- Job: ride through a belt furnace among silicon product wafers, heat as they do, and carry a thermocouple bead at its middle.
- Handling equipment fixes the outline to SEMI M1: 200 ±0.2 mm across, 0.725 ±0.02 mm thick, 90° notch 1.0 to 1.25 mm deep.
- Datum: middle of the front face, notch toward −x, z up.
- The bead is 0.4 mm across, centred at x = 1, z = −0.1 mm. It needs at least 0.1 mm of cement all round.
- Two 0.2 mm bare wires come from the notch side. They slope from z = 0.8 at x = −3.2 down to the bead.
- The cement must not be able to slide sideways.
- At least 0.2 mm of wafer must remain under the bead.
- Up to 510 °C in air or nitrogen.
- 1,000 a year.

To heat like its neighbours, the disc is the same stuff: crystal silicon, sliced from a notched crystal, lapped, edge-ground and polished. The notch is 1.1 mm deep, inside the allowed band, with a 1 mm root radius. The rim is rounded to 0.3 mm so that it doesn't chip.

The only free feature is the seat for the bead, a round pocket ground into the front.
- **Width, 3 mm:** the bead's far side is 1.2 mm from the middle, so 0.3 mm is left for cement at the wall.
- **Depth, 0.4 mm:** the bead's underside is at 0.3 mm, which leaves the 0.1 mm skin. The silicon below is 0.325 mm thick.
- **Floor corner, 0.1 mm radius:** no sharp corner for a crack to start from.

The wall is straight, a plain plunge for a diamond point. It stops the cement sliding; adhesion has to hold it down. The wires cross the pocket's edge about 0.3 mm above the face, so the edge needs no relief.

The model, in CadQuery:

```python
"""Wafer."""

import cadquery as cq

WAFER_D, WAFER_T, WAFER_EDGE_R = 200, 0.725, 0.3
NOTCH_DEPTH, NOTCH_R = 1.1, 1  # 90 degree notch, under the lead
POCKET_D, POCKET_DEPTH, POCKET_R = 3, 0.4, 0.1  # takes the junction; its wall is ground straight, with no undercut
BELOW = (True, True, False)


def wafer_notch():
    apex = NOTCH_DEPTH + NOTCH_R * (2 ** 0.5 - 1)
    return (
        cq.Workplane("XY")
        .center(-WAFER_D / 2 - apex, 0)
        .polygon(4, 4 * apex)
        .extrude(-WAFER_T)
        .edges("|Z and >X")
        .fillet(NOTCH_R)
    )


def pocket():
    return (
        cq.Workplane("XY", origin=(0, 0, -POCKET_DEPTH))
        .cylinder(POCKET_DEPTH, POCKET_D / 2, centered=BELOW)
        .faces("<Z")
        .edges()
        .fillet(POCKET_R)
    )


wafer = (
    cq.Workplane("XY", origin=(0, 0, -WAFER_T))
    .cylinder(WAFER_T, WAFER_D / 2, centered=BELOW)
    .edges("%CIRCLE")
    .fillet(WAFER_EDGE_R)
    .cut(wafer_notch())
    .cut(pocket())
)

result = wafer
```
